- One pole of a robot's docking charger: a sprung finger of the dock presses on it from outside.
- Datum: outer face of the plastic panel that carries it, 2.5 mm thick with a 6.2 mm hole.
- The finger meets it 10 mm outside that face. The robot parks a few millimetres off centre.
- Current 3 A at 29.4 V, for hours.
- Inside, a ring lug connects the cable; 30 mm is free behind the panel.
- Room outside: 15 mm from the hole's centre to the recess's edge.
- Touched and wiped, thousands of dockings.
- Yearly need: 600.

Parking error sets the head. It is 18 mm across, and a 2 mm chamfer leaves a flat of 14 mm, so the finger may land up to 7 mm off centre; the chamfer lets it slide on from beyond that. The head is 10 mm tall, to reach the finger's plane.

Head and stem are one piece of brass C360, turned from bar, so the current crosses no joint between them. Nickel, 5 µm thick, keeps the face from tarnishing.

The stem is an M6 thread, 16 mm long. Panel, washer and nut take 2.5 + 1.6 + 5.2 = 9.3 mm, which leaves 6.7 mm for the lug and a thin nut of its own, 3.2 mm high. The lug goes between the two nuts: plastic creeps, so a lug squeezed through the panel would work loose and heat. Under the head a relief, 4.6 mm in diameter and 2 mm long, lets the thread run out, so the head seats flat. It is shorter than the panel is thick. Its 16.6 mm² carries 3 A at under 0.2 A/mm², so the contact stays cool in the plastic.

A screwdriver holds the contact while its nuts are tightened, in a slot sawn across the stem's end, 1 mm wide and 2 mm deep. Without it nothing would: the head is round, and pliers would scar the nickel. With a lug 1 mm thick the nuts end at 9.3 + 1 + 3.2 = 13.5 mm, short of the slot, which starts at 14 mm.

The model, in build123d:

```python
"""Charging contact."""

from build123d import *

def turned(profile, bore=((0, None),)):
    """A round piece along Z from its outline and its bore, both (diameter, z) from the foot up."""
    inside = [(d, z) for d, z in bore if z is not None] or [(0, profile[0][1]), (0, profile[-1][1])]
    with BuildPart() as piece:
        with BuildSketch(Plane.XZ):
            Polygon(*[(d / 2, z) for d, z in [*profile, *inside[::-1]]], align=None)
        revolve(axis=Axis.Z)
    return piece.part


def step(d, z0, z1, start=0, end=0):
    """One diameter of a turned outline, with its chamfers; negative ones open a bore."""
    foot = [(d - 2 * start, z0), (d, z0 + abs(start))] if start else [(d, z0)]
    return foot + ([(d, z1 - abs(end)), (d - 2 * end, z1)] if end else [(d, z1)])


CONTACT = step(6, -16, 0, 0.7) + step(18, 0, 10, 0, 2)
CONTACT_RELIEF = (4.6, 2)
CONTACT_SLOT = (1, 2)  # width and depth; a screwdriver holds the stem here while the nuts are tightened

with BuildPart() as contact:
    add(turned(CONTACT))
    add(turned(step(8, -CONTACT_RELIEF[1], 0), step(CONTACT_RELIEF[0], -CONTACT_RELIEF[1], 0)), mode=Mode.SUBTRACT)
    with Locations((0, 0, CONTACT[0][1])):
        Box(8, *CONTACT_SLOT, align=(Align.CENTER, Align.CENTER, Align.MIN), mode=Mode.SUBTRACT)

result = contact.part
```
